This is the outer insulation behind an oven chamber, one for each of 150 ovens a year, lying on three level ribs at 250 °C. From the chamber's middle, the ribs are at heights 0 and ±250; the side insulation ends 433 to each side and the top insulation 559 up, a base tube's upper face is 548 down, and pipes cross 31.5 mm behind the ribs. At 280 to the right, pipe elbows at heights 0 and −250 have 32 mm nuts, the outlet's ending about 50 farther right, and a gauge fitting at +250 has a 14 mm nut, all needing a spanner; also passing are 14 mm sleeves at ±125 and ±375, 260 right, 8 mm hexagon posts at ±215 and ±285, 239 right, 3 mm pins 200 to each side on every rib and one at the centre, and a 12 mm sensor pocket 149 down, 190 right.

The pipes leave 31.5 mm behind the ribs, and I use 30 of it for the board. Ceramic fibre board takes the ribs' 250 °C directly.

It is 866 mm wide and reaches 559 mm up, so it covers the rear edges of the side and top insulation. Downward it stops at 534 mm. Carried down as far as it goes up, it would run into the base tube; as it is, 14 mm remain.

The pipe nuts reach into the board's thickness, so they need openings for a spanner. Two are 90 mm square and set 16 mm to the right of the pipe's axis. They thus reach 61 mm toward the outlet, whose nut ends at about 50. The gauge's small nut has a round hole of 50 mm.

Everything else passes closely: sleeves and sensor pocket through 16 mm, posts through 12 and pins through 4.

The board is sawn to size, and the square openings are routed with corners of 11 mm radius.

The part in build123d (millimetres):

```python
"""Back wrap. From the chamber's middle, x runs up and y to the right; z runs rearward from the ribs."""

from build123d import *

UP = Vector(0, 0, 1)
SIDES = (-1, 1)
T = 1.5  # sheets that carry
ROOM_W = 650
ROOM_D = 762
ROOM_H = 902
WALL, BACK_T = 3, 4
SHELL_W, SHELL_H = ROOM_W + 2 * WALL, ROOM_H + 2 * WALL
BREAK_T = 8
FLANGE_T = 6
FLANGE_BACK = T + BREAK_T + FLANGE_T
LIP_DEEP = 20
MOUTH_Y = T + BREAK_T - LIP_DEEP
BACK_Y = MOUTH_Y + ROOM_D + BACK_T
HOOP_W = 100
HOOP_H = 55
HOOP_PITCH = (BACK_Y - FLANGE_BACK + HOOP_W) / 4
BACK_PITCH = 250
HOOPS, BACK_RIBS = ([pitch * k for k in (-1, 0, 1)] for pitch in (HOOP_PITCH, BACK_PITCH))
WALL_BAYS, BACK_BAYS = ([pitch * (k - 1.5) for k in range(4)] for pitch in (HOOP_PITCH, BACK_PITCH))  # each is heated
SIDE_HEATER, DECK_HEATER = (820, 4), (570, 3)  # length of a strip, its studs; the back wall has the decks' size
LEAD_IN, LEAD_D = 25, 14  # a loose ceramic sleeve takes the two terminal pins through the insulation
LEAD_HOLE = LEAD_D + 2
PIN_HOLE = 4
POST_HOLE = 12
NUT_ROOM, NUT_ROOM_OFF, GAUGE_NUT_ROOM = (90, 90, 11), 16, 50  # openings in this board, for a crowfoot spanner
POST_X = 35
POST_OFF = 21
BOARD_T, BACK_WRAP_T = 25, 30  # one board lies in each bay and two over bays and hoops; behind, the tubes leave room for one of 30
WRAP_T = 2 * BOARD_T
JACKET = HOOP_H + WRAP_T
FOIL_T, FOIL_HOLE = 0.1, 36  # the earthed foil keeps well clear of the terminals
DECK_PIN_SPAN = 200
SENSOR_X = 24
STUB_X = 280
*STUBS, GAUGE_STUB_Z = BACK_RIBS


def at(point, z=UP, x=None):
    """A place, by its origin and the ways of its z and x."""
    return Plane(point, x_dir=x, z_dir=z).location


def block(x, y, z, mode=Mode.ADD):
    """A box; each size is a pair of ends, or a width about zero."""
    ends = [sorted(s) if isinstance(s, tuple) else (-s / 2, s / 2) for s in (x, y, z)]
    with Locations(tuple(a for a, b in ends)):
        Box(*(b - a for a, b in ends), align=Align.MIN, mode=mode)


def rods(d, starts, way, length, mode=Mode.ADD):
    with Locations(*[at(p, way) for p in starts]):
        Cylinder(d / 2, length, align=(Align.CENTER, Align.CENTER, Align.MIN), mode=mode)


def holes(d, starts, way, depth):
    rods(d, starts, way, depth, Mode.SUBTRACT)


def posts(heater, rows=(0,)):
    """Where the posts of the terminal brackets stand, on hoops or ribs in these rows."""
    return [(x + s * POST_X, lead(heater) - POST_OFF) for x in rows for s in SIDES]


def stud_row(heater):
    length, count = heater
    return [(0, (k - (count - 1) / 2) * length / count) for k in range(count)]


def lead(heater):
    return heater[0] / 2 - LEAD_IN


def pin_grid(rows, span):
    """Two pins on each outer hoop or rib, three on the middle one."""
    return [(x, k * span) for x in rows for k in (-1, 0, 1) if k or not x]


BACK_PINS = pin_grid(BACK_RIBS, DECK_PIN_SPAN)
SIDE_LEADS, DECK_LEADS, BACK_LEADS = ([(x, lead(heater)) for x in bays] for heater, bays in ((SIDE_HEATER, WALL_BAYS), (DECK_HEATER, WALL_BAYS), (DECK_HEATER, BACK_BAYS)))
BACK_SPOTS = BACK_LEADS, BACK_PINS, posts(DECK_HEATER, BACK_RIBS[::2])
SENSOR_SPOT = (BACK_BAYS[1], stud_row(DECK_HEATER)[-1][1])
BULB_SPOT = (SENSOR_SPOT[0] - SENSOR_X, SENSOR_SPOT[1])
NUT_ROOMS = [(z, STUB_X + NUT_ROOM_OFF) for z in STUBS]


def windows(size, spots, t):
    with BuildSketch() as slots:
        with Locations(*spots):
            RectangleRounded(*size)
    extrude(slots.sketch, t, mode=Mode.SUBTRACT)


def layer(x, y, t, spots):
    """A board over a wall's hoops, or the bright foil that keeps its fibres and radiant heat in."""
    block(x, y, (0, t))
    for d, starts in zip((FOIL_HOLE if t == FOIL_T else LEAD_HOLE, PIN_HOLE, POST_HOLE), spots):
        holes(d, starts, UP, t)


t = BACK_WRAP_T

with BuildPart() as sheet:
    layer((-SHELL_H / 2 - HOOP_H - BOARD_T, SHELL_H / 2 + JACKET), SHELL_W + 2 * JACKET, t, BACK_SPOTS)
    holes(LEAD_HOLE, [BULB_SPOT], UP, t)
    windows(NUT_ROOM, NUT_ROOMS, t)
    holes(GAUGE_NUT_ROOM, [(GAUGE_STUB_Z, STUB_X)], UP, t)

result = sheet.part
```
